The whole tail of a drone hangs on a hollow shaft bolted to the rear of its pod, and the pod is printed nylon. This part passes the shaft's load into the nylon.

Datum: the pod's rear face, on the axis. The shaft's flange is 58 mm across and 6 mm thick, lies against that face, and has a 22 mm pilot 3 mm long and six M4 threads on a 44 mm circle. Midway between two of them, 20 mm off the axis, an 8.5 mm hole passes the motor's leads.

Outside, the pod is 60 mm across at the rear face, about 74 mm across 15 mm ahead of it, and 90 mm across 35 mm ahead. Leave it at least 2.4 mm of wall.

Worst load: 40 N across the axis, 775 mm behind the face. Outdoors, -10 to 40 °C. We need 40 a year.

The load makes 40 N x 0.775 m = 31 N m at the face. On six screws that is up to 4 x 31 / (6 x 0.044) = 470 N in one. Nylon would creep under such a clamp, so the screws should grip metal only, and the load should spread into the nylon by glue.

I make a cup, turned from 6061-T6. Its 4 mm floor takes the flange, with a 22.06 mm bore for the pilot. The wall is 1.5 mm and widens forward from 54 to 67 mm across in 20 mm, then runs straight for 6 mm. It follows the pod's own taper, so the shell keeps its wall, and pushing the cup in from the front wedges it before the glue sets.

The bonded surface is about 5,260 mm², and the moment shears it with roughly 0.4 MPa. The six holes are 4.5 mm for the M4 screws, whose heads sit inside the cup. The lead hole is 9 mm.

The part in build123d (millimetres):

```python
"""Bulkhead. A cup, wedged and bonded in the pod's end; the shaft's flange is bolted to it metal to metal."""

from build123d import *

BULKHEAD, CUP_WALL, CUP_RADII, CUP_DEPTHS = 4, 1.5, (27, 33.5), (20, 26)  # the bulkhead cup
FLANGE_PCD = 44
SHAFT_PILOT = (22, 3)
PHASE_HOLE = (20, 8.5)
HANG = (Align.CENTER, Align.CENTER, Align.MAX)
CUT = Mode.SUBTRACT


def between(a, b, t):
    return a + (b - a) * t


def turn_profile(*points):
    """Revolves a profile of (radius, z) corners about z, into the piece being built."""
    with BuildSketch(Plane.XZ) as profile:
        Polygon(*points, align=None)
    revolve(profile.sketch, Axis.Z)


def flange_screws():
    return [Rot(0, 0, 30 + 60 * k) * Pos(FLANGE_PCD / 2, 0, 0) for k in range(6)]


BULKHEAD_HOLES = (*((p.position.X, p.position.Y, 4.5) for p in flange_screws()), (PHASE_HOLE[0], 0, PHASE_HOLE[1] + 0.5))

(small, large), (cone, depth), pilot = CUP_RADII, CUP_DEPTHS, SHAFT_PILOT[0] / 2 + 0.03
floor = between(small, large, BULKHEAD / cone) - CUP_WALL
with BuildPart() as cup:
    turn_profile((pilot, -0.4), (pilot + 0.4, 0), (small, 0), (large, -cone), (large, -depth), (large - CUP_WALL, -depth), (large - CUP_WALL, -cone), (floor, -BULKHEAD), (pilot, -BULKHEAD))
    for x, y, d in BULKHEAD_HOLES:
        with Locations((x, y, 0)):
            Cylinder(d / 2, BULKHEAD, align=HANG, mode=CUT)

result = cup.part
```
